A servo motor's coils need insulation from the iron, one lining per slot, 144,000 a year.
- The slot is 180 mm long. Its round foot has a radius of 2.94 mm, centred 71 mm from the motor axis.
- From the foot, two straight flanks close in on the bore at 3.75° each and end under the tooth tips, 47.5 mm from the axis. The mouth between the tips is 1.8 mm wide.
- The lining is pushed in from the end, before 56 wires of 1.0 mm are drawn in. A separate cap later closes the slot inside it.
- The drive's link is at 750 V. The winding is class F and is impregnated.

The lining has to cover every place where wire could touch iron and still take little of the slot. A class F polyester laminate of 0.25 mm does that. It comes off the roll, is folded hot and cut to length, so it needs no mould.

The fold follows the foot with an outer radius of 2.89 mm, 0.05 inside the iron, so it slides in. It turns through 187.5°, which makes the legs close in at the same angle as the flanks. Each leg is 23.3 mm long and ends just under the tooth tip, clear of the slot's mouth.

At 186 mm it stands 3 mm out of each end of the stack, where the wires bend over the sharp edge of the last sheet.

The model, in FreeCAD:

```python
"""Slot liner. The origin is the centre of the slot's round foot, 71 mm from the motor axis; X points away from that axis, and z = 0 is one end of the liner."""

from math import cos, radians, sin
import FreeCAD as App
import Part
from FreeCAD import Vector

SHEET_T, SHEETS = 0.5, 360
STACK_L = SHEET_T * SHEETS
SLOTS = 48
TOOTH_W = 3.4
SLOT_NECK_R = 47.5
SLOT_FOOT_R = 71
SLOT_ANGLE = 360 / SLOTS
LINER_T, LINER_PLAY, LINER_PROUD = 0.25, 0.05, 3  # the cap that closes the slot is folded from the same laminate
GLUE = 0.05


def polar(radius, angle):
    return Vector(radius * cos(radians(angle)), radius * sin(radians(angle)), 0)


def slot_radius(at, inset):
    """Of the circle that touches both flanks of a slot, that far from the axis."""
    return at * sin(radians(SLOT_ANGLE / 2)) - TOOTH_W / 2 - inset


LINER_L = STACK_L + 2 * LINER_PROUD
LINER_FOLD = (slot_radius(SLOT_FOOT_R, LINER_PLAY), 180 + SLOT_ANGLE, (SLOT_FOOT_R - SLOT_NECK_R) * cos(radians(SLOT_ANGLE / 2)) - 3 * GLUE)


def folded(radius, angle, leg):
    """A strip of laminate folded to a U about the origin, with its crown toward X."""
    reach = polar(leg, 90 + angle / 2)
    outer_arc, inner_arc = [
        Part.Arc(polar(r, -angle / 2), Vector(r, 0, 0), polar(r, angle / 2)).toShape()
        for r in (radius, radius - LINER_T)
    ]
    outer, inner = polar(radius, angle / 2), polar(radius - LINER_T, angle / 2)
    upper, lower = [
        Part.makePolygon([Vector(p.x, way * p.y, 0) for p in (outer, outer + reach, inner + reach, inner)]).Edges
        for way in (1, -1)
    ]
    profile = Part.Face(Part.Wire([outer_arc] + upper + [inner_arc] + lower[::-1]))
    return profile.extrude(Vector(0, 0, LINER_L))


result = folded(*LINER_FOLD)
Part.show(result)
```
